Two of these hold a ball launcher to a table by reaching under the top and pressing up, so 8,000 are made a year. Take the playing surface as zero height. The upper end sits in an upright socket of 13.1 mm bore, from 0 to 31 mm below the surface, with its axis 10.5 mm outside the table's end. It swings there by hand through 72°, and a 2.9 mm tapping screw that stands out of it 25 mm down stops it in the working position, splayed 18° outward from square to the table's end, and keeps it from being pushed down out of the socket. At the far end a push-on rubber foot, 18.5 mm across, adds 4 mm and must meet the underside of a 25 mm top about 150 mm in from the end. A frame rail, up to 80 mm below the surface and 100 mm in, has to be cleared. Each foot presses with 36 N.

A round bar or tube can turn in its socket, and a tube is lighter. I take steel tube of 12.7 x 2 mm, which turns freely in 13.1.

It drops 91 mm, bends through 90° and runs 107 mm inward. The top of that run lies 91 + 26 - 6 = 111 mm below the surface, well under the rail. A second bend of 80° brings the end up again, leaning 10°. Because of that lean the foot's edge stands about 1.5 mm higher than its middle, so the tube stops 30.5 mm below the surface: 25 + 4 + 1.5.

Both bends have the same radius of 26 mm, about twice the diameter, so one tool makes them. The foot's 36 N acts 170 mm from the upright: 6.1 N m on a section modulus of 157 mm³ is 39 MPa, a sixth of yield. One pilot hole of 2.5 mm takes the screw. At 2.3 mm, a size for plastic, the screw would have to cut over four fifths of its thread depth in this 2 mm steel wall and could snap as it is driven; at 2.5 mm it cuts little more than half.

CAD program (CadQuery, mm):

```python
"""Leg."""

import math
import cadquery as cq

LEG_PILOT = 2.5  # pilot hole for a 2.9 mm ISO 7049 tapping screw in a 2 mm steel wall; the 2.3 for moulded plastic is too tight here
# The next two are heights from a hinge 24 above the playing surface; the tube itself starts at z = 0, level with that surface
LEG_TOP = -24
LEG_SCREW = -49
LEG_D = 12.7
LEG_WALL = 2
LEG_R = 26
LEG_DROP, LEG_RUN, LEG_RISE, LEG_BEND = 91, 107, 66, 80
sin = lambda a: math.sin(math.radians(a))
cos = lambda a: math.cos(math.radians(a))


LEG_PATH = (
    cq.Workplane("YZ")
    .line(0, -LEG_DROP)
    .tangentArcPoint((-LEG_R, -LEG_R))
    .line(-LEG_RUN, 0)
    .tangentArcPoint((-LEG_R * sin(LEG_BEND), LEG_R * (1 - cos(LEG_BEND))))
    .line(-LEG_RISE * cos(LEG_BEND), LEG_RISE * sin(LEG_BEND))
)


def make_leg():
    tube = cq.Workplane("XY").circle(LEG_D / 2).circle(LEG_D / 2 - LEG_WALL).sweep(LEG_PATH)
    pilot = cq.Workplane("XZ").center(0, LEG_SCREW - LEG_TOP).circle(LEG_PILOT / 2).extrude(10)
    return tube.cut(pilot)


result = make_leg()
```
